Lower base shell of a 240 g toy robot; it carries drives, board and cell. Millimetres: x from the centre, y to the back, z from the floor.

- Upper shell: meets it at z 23, out to x ±51.2, y −34.2 to 33. Its 4.8 bosses end at (±11, −27.5, 23) and (±33, 26, 36).
- Motors: along x, ±0.7 to ±27.7, at y −11.5, z 13.5; 20 across, 15 over top and bottom flats. Their shafts end at x ±37.2.
- Gearbox plates: x ±27.7 to ±29.1, standing on z 4; screw lugs at (±33, 17.5, 19). The gear covers reach x ±42.7 at radius 10.7 about y 1.5, z 25.5 and 5.9 about y −13.4, z 24.3; they reach x ±36.3 at radius 10.7 about the latter and 5.3 about the motor shafts.
- Tyres: from x ±46, radius 25.8 about y 1.5, z 25.5; the gearboxes' axle bosses, 6 across, reach x ±45.8.
- Board: underside z 23, holes (±18.5, 26), (−18.5, 8).
- Cell: 32 × 20 × 7.5 with a plug for the socket on the board's leads (5.9 × 4.5, 10 long), loaded from below; door 1.5 thick, screw at (25.8, 15).

The nose slides on the floor. Falls of 0.85 m. 100,000 a year.

Everything here goes in from above or below, so the shell is an ABS moulding that opens vertically, with 1.5 mm walls and 1 degree of draft outside.

The cell bay is 42 × 21.5 mm with its roof at z 12.9. Above the door that leaves 8.9 mm: the cell and a soft pad. A port in the roof lets the socket and its leads down from the board, whose three bosses stand on the bay and its rear wall.

Each motor lies in a cradle, and a thin rib parts their tails. A boss between them ends level with the upper flats at z 21, so one washer can hold both down. Low ribs form a groove for each gearbox plate's foot.

The four screw wells end 1 mm above the tips of the upper shell's bosses. The bosses nest in them and line up the seam.

A 3.6 mm ball under the nose touches the floor. Four more hang 1.3 mm clear and catch the robot when it leans.

The model, in CadQuery:

```python
"""Chassis."""

import math
import cadquery as cq

WALL = 1.5
DRAFT = 1  # outer walls
RIB_DRAFT = 0.6  # bosses, ribs and bores
RIB = 1.0
PILOT_D, CLEAR_D, BOSS_D = 1.9, 2.5, 4.8  # for 2.3 mm thread-forming screws
WELL_D, WELL_BORE, NEST = 7.6, 5.1, 1  # a boss nests in the end of its screw well
DOOR_SCREW_L, DOOR_WAIST = 10, (1.6, 5.2)  # captive: its waist, across and long, slides in a hole of the door that its thread cannot pass
CUP_FLOOR, CUP_DEPTH = 2.2, 3.5  # from a door's outer face to its screw's head, and to the boss
SEAM_Z = 23
FLOOR_Z = 2.5
SEAM_CORNERS = [(48, -28.3, SEAM_Z), (51.2, -25.6, SEAM_Z), (51.2, 31, SEAM_Z), (48, 33, SEAM_Z)]
APRON_CORNERS = [(19.8, -34.2, SEAM_Z), (24.5, -28, SEAM_Z)]
TUB = [*SEAM_CORNERS, (24.6, -28.1, 12.7), (47.9, -28.2, 18.8), (50.8, -25.6, 19.5), (50.8, 30.8, 19.5), (47.9, 32.9, 18.8), (24.6, 32.8, 12.7)]
KEEL = [*APRON_CORNERS, (19.6, -33.6, 4.5), (19.2, -31.8, FLOOR_Z), (24.3, -27.4, 4.5), (27.8, -22.4, FLOOR_Z), (27.8, -15, FLOOR_Z), (28.2, -23.1, SEAM_Z)]
POD = [(47, -12, 12.8), (47, 15, 12.8), (47, -23, 20), (47, 23, 20)]  # round the output gears
MOTOR_BAY_X, MOTOR_BAY_Y, MOTOR_BAY_R = 38.3, (-24.9, 32.4), 7
SIDE_X = 45.2  # wall behind the wheels
ARCH = [(-25.3, 10), (-25.1, 35.7), (-20, 48.6), (-8.6, 53.2), (25.4, 53.2), (28.8, 47.5), (29.5, 10)]  # y, z
CHANNEL_X, CHANNEL_Y, CHANNEL_BARS, BAR_R = 4, -32.4, (27.8, 18.5), 1.4
SKIDS = [(0, -29.8, 0), (33, -16, 1.3), (13, 30.2, 1.3)]  # x, y, tip height; the tyres still drive with the nose on a 2 mm step
SKID_D = 3.6
BASE_SCREWS = [(11, -27.5, 24), (-11, -27.5, 24), (33, 26, 37), (-33, 26, 37)]  # x, y, end of the well
CELL_BAY = (-21, 21, 4.5, 26)  # x0, x1, y0, y1
CELL_PORT = (14.3, 20.8, 4.7, 9.7)  # in the roof of the bay: the socket on the board's supply leads passes through it
CELL_BAY_TOP = 12.9
CELL_RIBS = [((-21.5, 8.5), (-18.7, 8.5)), ((-21.5, 22), (-18.7, 22)), ((14.3, 10), (14.3, 22.5))]  # they locate the cell, and part it from its socket
DOOR_SCREW, DOOR_LAP, DOOR_TAB = (25.8, 15), 1, 6
MAIN_BOARD_Z, MAIN_BOARD_HOLES = 23, [(-18.5, 26), (18.5, 26), (-18.5, 8)]
AXLE = (1.5, 25.5)
AXLE_BOSS_D = 6
MOTOR_AT, MOTOR_FACE_X = (-11.5, 13.5), 27.7
MOTOR_D = 20
MOTOR_FLATS = 15
MOTOR_L = 25
MOTOR_SHAFT_L = 9.5
MOTOR_TAIL = (10, 2)
CRADLE_X = 10
KEEPER_AT = (0, -19.1)
CASE_X = 29.1
LUG_AT, LUG_Z = (33, 17.5), 19  # x, y and height of the screw that holds each gearbox down


def both(points):
    """The corners and their mirror images across x = 0."""
    return [*points, *((-p[0], *p[1:]) for p in reversed(points) if p[0])]


def pair(shape):
    return [shape, shape.mirror("YZ")]


def oblong(x0, x1, y0, y1):
    return [(x0, y0), (x1, y0), (x1, y1), (x0, y1)]


def centred(size, at=(0, 0)):
    return oblong(at[0] - size[0] / 2, at[0] + size[0] / 2, at[1] - size[1] / 2, at[1] + size[1] / 2)


def grown(outline, by):
    """The outline with every side moved outward."""
    corners = [cq.Vector(p[0], p[1], 0) for p in outline]
    turn = math.copysign(1, sum(a.cross(b).z for a, b in zip(corners, corners[1:] + corners[:1])))
    normals = [(b - a).normalized().cross(cq.Vector(0, 0, turn)) for a, b in zip(corners, corners[1:] + corners[:1])]
    return [(p + (m + n) * (by / (1 + m.dot(n)))).toTuple()[:2] for p, m, n in zip(corners, normals[-1:] + normals, normals)]


def prism(outline, root, tip, draft=RIB_DRAFT):
    """A drafted extrusion along z: the outline at the tip, wider at the root."""
    low = [(*p, root) for p in grown(outline, abs(tip - root) * math.tan(math.radians(draft)))]
    high = [(*p, tip) for p in outline]
    sides = [(low[k - 1], low[k], high[k], high[k - 1]) for k in range(len(low))]
    faces = [cq.Face.makeFromWires(cq.Wire.makePolygon([cq.Vector(*p) for p in corners], close=True)) for corners in (low, high, *sides)]
    return cq.Workplane(obj=cq.Solid.makeSolid(cq.Shell.makeShell(faces)))


def turned(profile):
    """A solid of revolution about z from (radius, z) corners."""
    return cq.Workplane("XZ").polyline(profile).close().revolve(360, (0, 0), (0, 1))


def post(at, d, root, tip, draft=RIB_DRAFT):
    """A drafted round post or bore along z: d at the tip, wider at the root."""
    wide = d / 2 + abs(tip - root) * math.tan(math.radians(draft))
    return turned([(0, root), (wide, root), (d / 2, tip), (0, tip)]).translate((*at[:2], 0))


def hole(at, d, mouth, end, lead=0.3, draft=0):
    """A hole along z with a lead-in at its mouth."""
    way, narrow = math.copysign(lead, end - mouth), d / 2 - abs(end - mouth) * math.tan(math.radians(draft))
    return turned([(0, mouth), (d / 2 + lead, mouth), (d / 2, mouth + way), (narrow, end), (0, end)]).translate((*at[:2], 0))


def pilot(at, mouth, end):
    """The cored hole in which a screw forms its thread."""
    return hole(at, PILOT_D, mouth, end, draft=RIB_DRAFT)


def rib(start, end, root, tip):
    """A drafted rib along z between two points."""
    side = (cq.Vector(*end, 0) - cq.Vector(*start, 0)).normalized().cross(cq.Vector(0, 0, RIB / 2))
    return prism([(cq.Vector(*at, 0) + side * way).toTuple()[:2] for at, way in ((start, 1), (end, 1), (end, -1), (start, -1))], root, tip)


def hull_faces(corners):
    """The faces of the convex hull, largest first: the outward normal and the lowest corner of each."""
    points = [cq.Vector(*p) for p in corners]
    planes = {}
    for i, a in enumerate(points):
        for j in range(i):
            for k in range(j):
                normal = (points[j] - a).cross(points[k] - a)
                if normal.Length < 1e-6:
                    continue
                normal = normal.normalized()
                heights = [(p - a).dot(normal) for p in points]
                if max(heights) > 1e-6:
                    normal, heights = normal * -1, [-h for h in heights]
                if max(heights) < 1e-6:
                    planes[frozenset(n for n, h in enumerate(heights) if h > -1e-6)] = normal
    faces = []
    for members, normal in planes.items():
        face = [points[n] for n in sorted(members)]
        centre = sum(face, cq.Vector(0, 0, 0)) * (1 / len(face))
        u = (max(face, key=lambda p: (p - centre).Length) - centre).normalized()
        v = normal.cross(u)
        face.sort(key=lambda p: math.atan2((p - centre).dot(v), (p - centre).dot(u)))
        area = sum((a - centre).cross(b - centre).dot(normal) for a, b in zip(face, face[1:] + face[:1])) / 2
        faces.append((round(area, 3), normal, min(face, key=lambda p: p.z)))
    faces.sort(key=lambda f: -f[0])
    return [(normal, point) for _, normal, point in faces]


def facets(corners, inset=0):
    """An armour block: flat faces through the corners, carried up to the parting at the seam with draft.
    inset moves every face inward, for the hollow, which is open at the parting."""
    pull, lean = cq.Vector(0, 0, -1), math.radians(DRAFT)
    cuts = []
    for normal, point in hull_faces(sorted({*corners, *((x, y, SEAM_Z) for x, y, _ in corners)})):
        if abs(normal.z) < 0.9 * math.sin(lean):
            normal = cq.Vector(normal.x, normal.y, 0).normalized() * math.cos(lean) + pull * math.sin(lean)
        if normal.z < 0 and all(math.degrees(normal.getAngle(other)) > 3.5 for _, other in cuts):
            cuts.append((point, normal))
    block = cq.Workplane("XY", origin=(0, 0, SEAM_Z + (1 if inset > 0 else 0))).rect(400, 400).extrude(-100)
    for point, normal in cuts:
        block = block.cut(cq.Workplane(cq.Plane(origin=point - normal * inset, normal=normal)).rect(1000, 1000).extrude(1000))
    return block


def well(at, outside, end):
    """What is cut from a screw well for head, shank and the nesting boss."""
    floor = end - NEST
    return [post(at, WELL_BORE, outside - 1, floor - WALL), post(at, CLEAR_D, floor - 2, end, 0), hole(at, BOSS_D + 0.2, end, floor, 0.2)]


def channel(root, tip, grow=0):
    """The upright channel in the apron."""
    return prism(grown([(-CHANNEL_X - 1.6, -36), (CHANNEL_X + 1.6, -36), (CHANNEL_X - 0.8, CHANNEL_Y), (0.8 - CHANNEL_X, CHANNEL_Y)], grow), root, tip)


def channel_bar(z):
    return cq.Workplane("YZ", origin=(-CHANNEL_X - 0.8, CHANNEL_Y - 0.1, z)).circle(BAR_R).extrude(2 * CHANNEL_X + 1.6)


def motor_bay(inset=0):
    bay = prism(grown(oblong(-MOTOR_BAY_X, MOTOR_BAY_X, *MOTOR_BAY_Y), -inset - 0.15), SEAM_Z - 3, FLOOR_Z + inset, DRAFT)
    bay = bay.faces("<Z").edges("<Y").fillet(MOTOR_BAY_R - inset)
    return (
        bay.edges()
        .filter(lambda e: abs(e.Center().x) > 30 and e.Center().z < SEAM_Z - 4 and e.Center().y < MOTOR_BAY_Y[1] - 4)
        .fillet(2 - inset)
    )


def chassis_body(inset=0):
    reach = MOTOR_FACE_X + MOTOR_SHAFT_L + 0.8 + WALL
    blister = prism(grown(centred((2 * reach, 7), (0, MOTOR_AT[0])), -inset), SEAM_Z - 4, MOTOR_AT[1] - 2 - WALL + inset, DRAFT)  # over the motor shafts' ends
    body = facets(both(TUB), inset)
    for block in (facets(both(KEEL), inset), facets(both(POD), inset), motor_bay(inset), blister):
        body = body.union(block)
    wheel_wells = pair(prism(grown(oblong(SIDE_X, 60, ARCH[0][0], ARCH[-1][0]), inset), 0, SEAM_Z + 2))
    for tool in (channel(0, SEAM_Z + 2, inset), *wheel_wells):
        body = body.cut(tool)
    return body


def door_outline(bay, screw):
    """A door laps its bay all round, and has an ear for its screw on one side."""
    x0, x1, y0, y1 = bay[0] - DOOR_LAP, bay[1] + DOOR_LAP, bay[2] - DOOR_LAP, bay[3] + DOOR_LAP
    x, y = screw
    return [(x0, y0), (x1, y0), (x1, y - 4), (x + 3.6, y - 3.2), (x + 3.6, y + 3.2), (x1, y + 4), (x1, y1), (x0, y1)]


def cell_pocket(grow=0):
    """A bay for cells, the seat of its door and the recess for the door's screw cup."""
    return [prism(grown(oblong(*CELL_BAY), grow), FLOOR_Z - 1, CELL_BAY_TOP + grow),
            prism(grown(door_outline(CELL_BAY, DOOR_SCREW), 0.15 + grow), FLOOR_Z - 1, FLOOR_Z + WALL + grow),
            post(DOOR_SCREW, 7.2 + 2 * grow, FLOOR_Z - 1, FLOOR_Z + CUP_DEPTH + grow)]


DOOR_BOSS_H = CUP_FLOOR + DOOR_SCREW_L + 0.5


def door_boss(screw, toward, floor, web_top):
    """The boss for a door's screw, and the web that ties it to the bay."""
    web = centred((4, 4), (screw[0] + 1.8 * toward[0], screw[1] + 1.8 * toward[1]))
    return [post(screw, BOSS_D, floor + 1, floor + DOOR_BOSS_H), prism(web, floor + 1, web_top)]


def door_pilot(screw, floor):
    """Wide as deep as the screw's waist, so that the thread comes free while the door is still shut."""
    step = floor + CUP_FLOOR + DOOR_WAIST[1]
    return [hole(screw, CLEAR_D + 0.1, floor + CUP_DEPTH, step, draft=RIB_DRAFT), pilot(screw, step, floor + DOOR_BOSS_H + 1)]


def axle_notches():
    return pair(prism(centred((6, 5), (SIDE_X - 1, AXLE[0])), SEAM_Z + 1, AXLE[1] - AXLE_BOSS_D / 2 - 0.1, 20))


def door_catch(tab, floor, top):
    """The window through which a door's tab hooks over the shell."""
    return prism(grown(oblong(*tab), 0.4), top + 2, floor + WALL)


CELL_TAB = (CELL_BAY[0] - 3, CELL_BAY[0] + 0.2, DOOR_SCREW[1] - DOOR_TAB / 2, DOOR_SCREW[1] + DOOR_TAB / 2)


def motor_can(grow=0):
    section = cq.Workplane("YZ", origin=(0, *MOTOR_AT))
    flats = section.rect(2 * MOTOR_D, MOTOR_FLATS + 2 * grow).extrude(MOTOR_FACE_X)
    return cq.Workplane("YZ", origin=(0, *MOTOR_AT)).circle(MOTOR_D / 2 + grow).extrude(MOTOR_FACE_X).intersect(flats)


def make_room():
    """The hollow of the chassis, less all that stands in it."""
    floor, motor_top = FLOOR_Z + 1, MOTOR_AT[1] + MOTOR_FLATS / 2
    cradle = prism(oblong(CRADLE_X - WALL / 2, CRADLE_X + WALL / 2, BASE_SCREWS[0][1] + 3, CELL_BAY[2] - 1), floor, MOTOR_AT[1] - 2).cut(motor_can(0.08))
    standing = [
        *cell_pocket(WALL),
        *(post(at, WELL_D, FLOOR_Z, at[2]) for at in BASE_SCREWS),
        *(post(at, BOSS_D, floor, LUG_Z) for at in both([LUG_AT])),
        *(post(at, BOSS_D, floor, MAIN_BOARD_Z) for at in MAIN_BOARD_HOLES),
        *door_boss(DOOR_SCREW, (-1, 0), FLOOR_Z, CELL_BAY_TOP),
    ]
    # a rib between the motors' tails, the keeper's boss, a cradle for each can, and a groove for each motor plate's foot
    tail = MOTOR_FACE_X - MOTOR_L - MOTOR_TAIL[1] - 0.2
    standing.append(prism(centred((2 * tail, 12), (0, MOTOR_AT[0])), floor, MOTOR_AT[1] + 3))
    standing += [post(KEEPER_AT, BOSS_D, floor, motor_top), *pair(cradle)]
    for x in (MOTOR_FACE_X - 0.9, CASE_X + 0.9):
        standing += pair(prism(centred((WALL, 4.4), (x, -0.4)), floor, FLOOR_Z + 4))
    room = chassis_body(WALL)
    for shape in standing:
        room = room.cut(shape)
    return room


def make_chassis():
    motor_top = MOTOR_AT[1] + MOTOR_FLATS / 2
    chassis = chassis_body().union(channel_bar(CHANNEL_BARS[1]))
    for x, y, tip in both(SKIDS):
        if tip + SKID_D / 2 < FLOOR_Z:
            chassis = chassis.union(post((x, y), SKID_D, FLOOR_Z + 1, tip + SKID_D / 2, 0))
        chassis = chassis.union(cq.Workplane("XY", origin=(x, y, tip + SKID_D / 2)).sphere(SKID_D / 2))
    chassis = chassis.cut(make_room())

    for at in BASE_SCREWS:
        chassis = chassis.union(post(at, WELL_D, SEAM_Z - 1, at[2]))
    for at in BASE_SCREWS:
        for tool in well(at, FLOOR_Z, at[2]):
            chassis = chassis.cut(tool)

    for tool in (*cell_pocket(), door_catch(CELL_TAB, FLOOR_Z, CELL_BAY_TOP)):
        chassis = chassis.cut(tool)
    for ends in CELL_RIBS:
        chassis = chassis.union(rib(*ends, CELL_BAY_TOP + 0.5, FLOOR_Z + WALL + 0.3))

    holes = [
        pilot(KEEPER_AT, motor_top, FLOOR_Z + 3),
        prism(oblong(*CELL_PORT), CELL_BAY_TOP - 0.5, CELL_BAY_TOP + 2.5, 0),
        *(pilot(at, LUG_Z, FLOOR_Z + WALL) for at in both([LUG_AT])),
        *(pilot(at, MAIN_BOARD_Z, CELL_BAY_TOP + WALL) for at in MAIN_BOARD_HOLES),
        *door_pilot(DOOR_SCREW, FLOOR_Z),
        *axle_notches(),
    ]
    for tool in holes:
        chassis = chassis.cut(tool)
    return chassis


result = make_chassis()
```
